A hydraulic cable cutter swings across the bow of our seabed vehicle. I need the member between its swivel and the cutter, one a year.

Measure from the swivel's axis. At the inner end is a 6061 paddle, 30 thick, which reaches out to 170 and is 66 wide at its tip; weld to its front face. At the outer end, the inner face of the cutter's mounting plate (6061, 110 x 100) stands at 590. The cutter's centreline lies 30 in front of the paddle's face.

The cutter weighs 23.5 kg, with its centre of mass at 820. The worst moment is a 3 g lift with the arm level, bending it in the plane of swing. The cutting force stays inside the cutter. Depth 300 m.

At 3 g the cutter pulls with 23.5 x 29.4 = 690 N. The member bends most where the paddle ends: 690 x (820 - 170) = 450 Nm. Aluminium box, 60 x 50 with a 6 wall and outside corners of radius 6, has 15,500 mm³ in that plane, so it sees 29 MPa. A weld leaves 6061 about 115.

The 60 side stands off the paddle, which puts the box's middle on the cutter's centreline, and the load does not twist it. The 50 side leaves 8 on each edge of the paddle's tip for a fillet weld.

It is sawn to 540, from 50 to 590. The inner 120 lies on the paddle and gives two long seams. The inner end stays open, so the box floods and the sea does not load its walls.

CAD program (CadQuery, mm):

```python
"""Cutter arm. z runs outward along the middle of the box from its inner end, which lies 50 from the swivel's axis; the 50 side lies along x, the 60 side along y."""

import cadquery as cq


def box_section(width, height, wall, length):
    """The outside radius is one wall."""
    return (
        cq.Workplane("XY")
        .rect(width, height)
        .extrude(length)
        .edges("|Z")
        .fillet(wall)
        .cut(cq.Workplane("XY").rect(width - 2 * wall, height - 2 * wall).extrude(length))
    )


CUTTER_ARM = (50, 590)
LIGHT_BOX = (50, 60, 6)


result = box_section(*LIGHT_BOX, CUTTER_ARM[1] - CUTTER_ARM[0])
```
